A robot hand is held on its arm by this part alone. Measured along the wrist axis from the arm's Ø52 mm face, the arm offers a Ø38 spigot just under 7 mm long, with four radial M3 threads at 90°, 4 mm from the face. On the other side the hand's aluminium frame begins at 10.5 mm. Its end is 34 wide and 10 high, from 8 below the axis to 2 above, with M3 threads 3 below the axis at ±4.5 and ±13 sideways. A plastic neck tube, Ø52 outside and Ø47 inside, starts at 8 mm; two ledges in it, 20.2 above the axis, must stop it from turning. A carried load bends the joint with 9 N·m. The hand must come off the arm with its covers on. Use is indoors and dry; 1,000 are needed a year.

Nearly every surface is round about one axis, so I turn it from 6061-T6 bar and mill only the groove, the flat and the holes.

The rim is 8 mm long, with a Ø38 bore 7 mm deep for the arm's spigot. Four radial Ø3.5 holes with Ø6 counterbores let the arm's screws go in from outside, with the covers in place. A Ø46.8 spigot carries the neck, and a flat on it at 20.1 mm meets the ledges with 0.1 mm of play.

The frame sits in a groove 1 mm deep and 10.1 mm high, which locates it before the screws are tightened. Its four M3 screws are countersunk in the floor of the bore, so that the arm's spigot passes over them. At 9 N·m, with about 5 mm from the screws to the frame's edge, each pulls 9,000 / 5 / 4 = 450 N, which is light for an M3.

The model, in FreeCAD:

```python
"""Wrist flange."""

import FreeCAD as App
import Part
from FreeCAD import Vector

WRIST = 52
CENTRING = 38
CENTRING_DEEP = 7
FLANGE_LONG = 8
SPIGOT_END = 11.5
NECK_BORE = 47
NECK_FLAT = 22.2
MOUNT_X = 4
MOUNT_SEAT = 22.5
SOCKET_FLANGE = 2
FLANGE_SCREWS = (-13, -4.5, 4.5, 13)
FOOT_X = 10.5
FRAME_BOTTOM = -8
DECK = 2
FLANGE_HEADS = [Vector(CENTRING_DEEP, y, (DECK + FRAME_BOTTOM) / 2) for y in FLANGE_SCREWS]
MOUNT_HOLES = [Vector(0, 0, 1), Vector(0, -1, 0), Vector(0, 0, -1), Vector(0, 1, 0)]

X = Vector(1, 0, 0)

# 52 flange with its 38 centring for the arm's adapter
rim, bore, spigot, edge = WRIST / 2, CENTRING / 2, NECK_BORE / 2 - 0.1, 0.5
points = [(CENTRING_DEEP, 0), (SPIGOT_END, 0), (SPIGOT_END, spigot - edge), (SPIGOT_END - edge, spigot), (FLANGE_LONG, spigot), (FLANGE_LONG, rim),
          (edge, rim), (0, rim - edge), (0, bore + edge), (edge, bore), (CENTRING_DEEP, bore)]
profile = Part.makePolygon([Vector(x, y, 0) for x, y in points + points[:1]])
flange = Part.Face(profile).revolve(Vector(0, 0, 0), X, 360)

# flat that clocks the neck by its ledges
flat_z = NECK_FLAT - SOCKET_FLANGE + 4.9
flange = flange.cut(Part.makeBox(5, WRIST, 10, Vector(FLANGE_LONG, -WRIST / 2, flat_z - 5)))

# groove that locates the frame
groove = DECK - FRAME_BOTTOM + 0.1
groove_z = (DECK + FRAME_BOTTOM) / 2
flange = flange.cut(Part.makeBox(5, WRIST, groove, Vector(FOOT_X, -WRIST / 2, groove_z - groove / 2)))

for head in FLANGE_HEADS:
    flange = flange.cut(Part.makeCylinder(1.7, 12, head - X * 6, X))
    flange = flange.cut(Part.makeCone(3.4, 1.7, 1.7, head, X))

# four M3 screws hold the hand on the adapter
for out in MOUNT_HOLES:
    seat = Vector(MOUNT_X, 0, 0) + out * MOUNT_SEAT
    flange = flange.cut(Part.makeCylinder(1.75, 10, seat - out * 5, out))
    flange = flange.cut(Part.makeCylinder(3, 5, seat, out))

result = flange.removeSplitter()
Part.show(result)
```
